A small driver is needed between two gears of a servo: it turns freely on a 1.5 mm hardened pin at about 8,900 rpm, takes up to 32 mN m from a titanium wheel 1.5 mm thick, and drives a steel wheel of 43 teeth, module 0.3, on an axis 8.07 mm away. Measured from its free end, the driven wheel occupies 0 to 1.2 mm, the titanium wheel must start at 1.6 and ends at 3.1, and fixed thrust faces 2.4 mm across stand at both ends with 0.1 mm of play in all. It runs in grease, and 10,000 are made a year.

Module 0.3 and 8.07 mm lead to 10 teeth with a profile shift of 0.4, which nearly removes the undercut of so small a gear. The tips are 3.78 mm across.

The bore is 1.52 mm for a running fit on the pin. That leaves (2.49 - 1.52) / 2 = 0.49 mm of rim under the teeth, so the steel is 420 stainless, hardened; it needs no plating either.

Full teeth run for 1.6 mm, which covers the driven wheel and leaves 0.4 mm between the two wheels. The same teeth go on for another 1.5 mm, turned down to 3.0 mm. These stubs press into the titanium wheel and carry its torque on their flanks.

One hob pass cuts both lengths, so they line up. The neck is ground after hardening, since its diameter sets the press.

The model, in CadQuery:

```python
"""First pinion."""

import math
import cadquery as cq

MODULE, PINION = 0.3, 10
PINION_SHIFT, PINION_ADDENDUM = 0.4, 1.3
PRESSURE_ANGLE, BACKLASH, DEDENDUM = 20, 0.01, 1.25
FIRST_FACE = 1.5
FIRST_PINION_L = 1.6
TOOTH_BREAK = 0.1
SLIP_BORE = 1.52


def polar(radius, degrees):
    return (radius * math.cos(math.radians(degrees)), radius * math.sin(math.radians(degrees)))


def pinion_d(module, teeth):
    return module * (teeth + 2 * PINION_ADDENDUM)


def stub_d(module, teeth):
    """A pinion's teeth are turned down to its pitch circle where they enter the wheel."""
    return module * teeth


def toothed(module, teeth, tip_d, shift=0, angle=PRESSURE_ANGLE):
    """Section of an involute gear with a tooth on +x."""
    pressure = math.radians(angle)
    pitch, tip = module * teeth / 2, tip_d / 2
    base, root = pitch * math.cos(pressure), pitch + module * (shift - DEDENDUM)
    thickness = module * (math.pi / 2 + 2 * shift * math.tan(pressure)) - BACKLASH

    def half(radius):
        roll = math.acos(min(base / radius, 1))
        return math.degrees(thickness / (2 * pitch) + math.tan(pressure) - pressure - math.tan(roll) + roll)

    foot, step = max(base, root), 360 / teeth
    flank = (foot + tip) / 2
    section = cq.Workplane("XY").moveTo(*polar(root, -half(foot)))
    for k in range(teeth):
        middle = k * step
        if root < foot:
            section = section.lineTo(*polar(foot, middle - half(foot)))
        section = (
            section
            .threePointArc(polar(flank, middle - half(flank)), polar(tip, middle - half(tip)))
            .threePointArc(polar(tip, middle), polar(tip, middle + half(tip)))
            .threePointArc(polar(flank, middle + half(flank)), polar(foot, middle + half(foot)))
        )
        if root < foot:
            section = section.lineTo(*polar(root, middle + half(foot)))
        section = section.threePointArc(polar(root, middle + step / 2), polar(root, middle + step - half(foot)))
    return section.close()


def turned(*points):
    """Round piece from its half section (radius, z), in the plane XZ."""
    return cq.Workplane("XZ").polyline(points).close().revolve(360, (0, 0, 0), (0, 1, 0))


def pinion(module, teeth, length, stub=0):
    """Full teeth from z = 0 to length, and stub teeth above them for the wheel."""
    tip, neck, top = pinion_d(module, teeth) / 2, stub_d(module, teeth) / 2, length + stub
    upper = [(tip, length), (neck, length), (neck, top - TOOTH_BREAK), (neck - TOOTH_BREAK, top)] if stub else [(tip, top)]
    blank = turned((0, 0), (tip, 0), *upper, (0, top))
    return toothed(module, teeth, 2 * tip + 0.02, PINION_SHIFT).extrude(top).intersect(blank)


result = (
    pinion(MODULE, PINION, FIRST_PINION_L, FIRST_FACE)
    .faces(">Z")
    .workplane(origin=(0, 0, 0))
    .hole(SLIP_BORE)
)
```
